Design the left-eye filter of clip-on red-and-blue 3D glasses, worn in front of ordinary spectacles indoors; 100,000 a year. Sizes are in mm from the centre of the hinge axis above it, with x toward the wearer's left, y to the rear and z up: it hangs on the front of a flat steel arm 2.94 wide, whose front face is at y -0.3, by two rivets with 1.5 shoulders at x 9.5, z -9.9 and x 10.2, z -14.8. It must be evenly red, at least 50 wide and 35 high, suit pupils 27 to 35 from the centre, stay within x 72 and weigh under 4 g, and it should sit close to spectacle lenses whose fronts begin at y 5.95 near the nose and mostly curve or wrap back a little.

An even colour needs an even wall, so the filter is injection moulded in polycarbonate with the dye in the resin, 1.1 mm thick throughout the field of view. It weighs about 2.6 g and measures about 59 x 39 mm.

Both faces are spherical, the hollow one with a 200 mm radius. It sweeps back 8.1 mm at the outer lower corner, where a quite flat spectacle front leaves 6.6 mm. Such a front is touched; two degrees of wrap clear it.

The sphere's foremost point lies between the rivets, where the shell runs nearly parallel to the arm. A flat seat there needs only 0.35 mm of extra thickness. Its flanks slope gently into the shell, and it stays near the inner edge, away from the pupil. The rivet holes are 1.6 mm, 0.1 over the shoulders.

The model, in CadQuery:

```python
"""Red lens."""

from math import cos, radians, sin
import cadquery as cq

AXIS_HEIGHT = 39.5  # flip axis above the lenses' lower edge
LENS_T = 1.1
LENS_R = 200
LENS_APEX = cq.Vector(10, -0.65, -12.5)  # foremost point of the hollow face
LENS_OUTLINE = [(6.8, -13.5), (7.7, -8.1), (10.7, -4.7), (16.6, -2), (25, -0.8), (35, -0.4), (45, -0.7), (55, -2.2),
                (60.3, -4.1), (63.2, -7.4), (65, -14), (65.3, -21), (64, -29), (61.5, -33.4), (56.7, -36.2),
                (48, -38.4), (34, -AXIS_HEIGHT), (22, -38.4), (15.3, -35.9), (11.6, -31.7), (8.4, -23.4)]
LENS_HOLE, SEAT_SLOPE = 1.6, 58  # rivet holes, and the flank of the flat seat that lies on the arm
BAR_D = 1.5
BAR_HALF = 8
ARM_SPLAY = 8.5
FLAT_T = 0.4 * BAR_D
FLAT_W = 1.96 * BAR_D
RIVET_STATIONS = (10, 15)  # down the arm
LENS_FRONT = LENS_APEX.y - LENS_T
GRIP = FLAT_T / 2 - LENS_FRONT


def on_arm(length):
    return BAR_HALF + length * sin(radians(ARM_SPLAY)), -length * cos(radians(ARM_SPLAY))


def lens_ball(radius):
    return cq.Workplane(origin=(LENS_APEX.x, LENS_APEX.y + LENS_R, LENS_APEX.z)).sphere(radius)


holes = [on_arm(s) for s in RIVET_STATIONS]
shell = lens_ball(LENS_R + LENS_T).cut(lens_ball(LENS_R))
seat = (
    cq.Workplane("XZ")
    .workplane(offset=FLAT_T / 2)
    .moveTo(*on_arm(sum(RIVET_STATIONS) / 2))
    .slot2D(RIVET_STATIONS[1] - RIVET_STATIONS[0] + FLAT_W, FLAT_W, 90 + ARM_SPLAY)
    .extrude(-LENS_APEX.y - FLAT_T / 3, taper=-SEAT_SLOPE)
)
rivets = cq.Workplane("XZ").pushPoints(holes).circle(LENS_HOLE / 2).extrude(GRIP)
lens = (
    cq.Workplane("XZ")
    .spline(LENS_OUTLINE, periodic=True, makeWire=True)
    .extrude(LENS_R / 2)
    .mirror("XZ", union=True)
    .intersect(shell)
    .union(seat)
    .cut(rivets)
)

result = lens
```
